Each front corner of an air-floated table frame has a load chamber with a piston hanging in its roof. Design that chamber's shell, to fit left or right. It must bear 5.5 bar with a factor of 1.5 on yield and enclose at least 0.8 litre, because less air makes the spring stiffer.

Datum: piston axis and top face.
- Plates of 107 × 81 mm close the ends, 48 mm in front and 89 mm behind.
- A seat ring enters through an open end before closing. Its 82 mm spigot rises through the roof, flush with the top; its 85 mm shoulder stays below.
- The inner floor lies 71.4 mm down and stops the piston.
- An M5 damping jet enters the floor from below, 62 mm behind.
- Outside: a leg pad, 86 × 56 mm, underneath, centred 14 mm in front; a valve bracket on the side facing the user's knees, 58 mm behind.

With the air off, 750 N stands on the floor. Indoors; 600 a year.

A short length of 101.6 × 76.2 × 4.76 mm steel tube gives four sides of the chamber in one piece. It is sawn from stock, then milled, drilled and tapped, so 600 a year need no casting tool. S235 takes the airtight welds.

The section suits the piston. From top face to inner floor is 76.2 − 4.76 = 71.4 mm, where the lower stop has to be. The bore is 92 mm wide, so the 85 mm seat ring slides in from the end. Over 137 mm it encloses 0.84 litre.

The roof opening is 82.3 mm: 0.3 mm wider than the spigot, yet smaller than the shoulder, so air pressure pushes the ring against the roof and not out of it. A 3 mm bevel round the opening holds the weld.

At 5.5 bar the plain walls bend to about 95 MPa, a factor of 2.4. The roof is cut open, so it and its weld must be proved by a pressure test. The jet's thread is tapped in the floor, where it also drains the chamber.

The part in OpenSCAD (millimetres):

```openscad
/* Front housing. */

$fn = 96;

BEAM_W = 101.6;
BEAM_H = 76.2;
BEAM_R = 8;  // the corner of stock tube
BEAM_WALL = 4.76;
FRONT_HOUSING_L = 137;
PISTON_SETBACK = 48;
ROOF_HOLE = 82.3;
WELD_BEVEL = 3;
HOUSING_DRAIN = 62;
PORT = 5;
eps = 0.01;

module rounded_rectangle(w, h, r) {
    offset(r = r)
        square([w - 2 * r, h - 2 * r], center = true);
}

module tube_section(w, h, wall, r) {
    difference() {
        rounded_rectangle(w, h, r);
        rounded_rectangle(w - 2 * wall, h - 2 * wall, r - wall);
    }
}

// a hole down through the roof, with a 45 degree bevel at its top
module bevelled_hole(r, bevel, depth) {
    rotate_extrude($fn = 240)
        polygon([
            [0, -depth - eps],
            [r, -depth - eps],
            [r, -bevel],
            [r + bevel + eps, eps],
            [0, eps]
        ]);
}

difference() {
    translate([-PISTON_SETBACK, 0, -BEAM_H / 2])
        rotate([90, 0, 90])
            linear_extrude(FRONT_HOUSING_L)
                tube_section(BEAM_W, BEAM_H, BEAM_WALL, BEAM_R);

    bevelled_hole(ROOF_HOLE / 2, WELD_BEVEL, BEAM_WALL);  // the seat plate's weld fills the bevel

    translate([HOUSING_DRAIN, 0, -BEAM_H - eps])
        cylinder(r = PORT / 2, h = BEAM_WALL + 2 * eps);  // takes the damping jet, and drains the chamber
}
```
